A welding turntable's hand control has 3 m of 8 mm cable, and this piece stows it as five turns side by side, at 10 mm pitch. It is welded to an upright edge of the machine's steel deck, 31.8 mm tall; the guard's floor passes overhead, level with the deck's top, and the turning table's rim is 150 mm or more further out, so the whole coil has to hang below the one and inside the other. Someone may tug the hanging cable with 150 N, its jacket must not be cut, and a gloved hand has to lift the turns on and off; 60 are needed a year.

A strip bent twice does this: a foot on the deck's edge, an arm out, and a tip that turns up. It is laser-cut from S235, 30 mm wide and 4.76 mm thick, then tumbled so that no sharp edge meets the cable. It is stress-relieved and painted with the frame.

Between foot and tip the arm has 73 mm of clear length for five turns that need about 50 mm. The tip stands 30 mm above the arm's upper face, so the turns can't slide off.

The foot is 70 mm tall and laps only the lower part of the deck's edge. This hangs the arm 48 mm below the deck and leaves 50 mm between tip and guard to lift the cable over.

A 150 N tug at the tip, 78 mm out, gives 11.7 N m. On 30 x 4.76² / 6 = 113 mm³ that is 103 MPa, under half of the steel's yield. The corners of both ends are rounded to 6 mm.

The model, in CadQuery:

```python
"""Cable hook. Its long leg is welded to the deck's edge, z = 0; the coil lies on y = 0."""

import cadquery as cq

HOOK_REACH = 80
HOOK_FOOT = 70
HOOK_TIP = 30
HOOK_W, HOOK_T, HOOK_R, HOOK_CORNER = 30, 4.76, 5.5, 6

middle = HOOK_T / 2
piece = (
    cq.Workplane("YZ")
    .workplane(offset=-HOOK_W / 2)
    .polyline([
        (HOOK_FOOT, 0),
        (-HOOK_T, 0),
        (-HOOK_T, HOOK_REACH + middle),
        (HOOK_TIP, HOOK_REACH + middle),
        (HOOK_TIP, HOOK_REACH - middle),
        (0, HOOK_REACH - middle),
        (0, HOOK_T),
        (HOOK_FOOT, HOOK_T),
    ])
    .close()
    .extrude(HOOK_W)
)

# bends, inside and outside
piece = piece.edges("|X").edges(">>Y[1]").fillet(HOOK_R)
piece = piece.edges("|X").edges("<Y").fillet(HOOK_R + HOOK_T)

# corners of the two free ends
result = piece.edges("|Z").edges(">Y or >>Y[-2]").fillet(HOOK_CORNER)
```
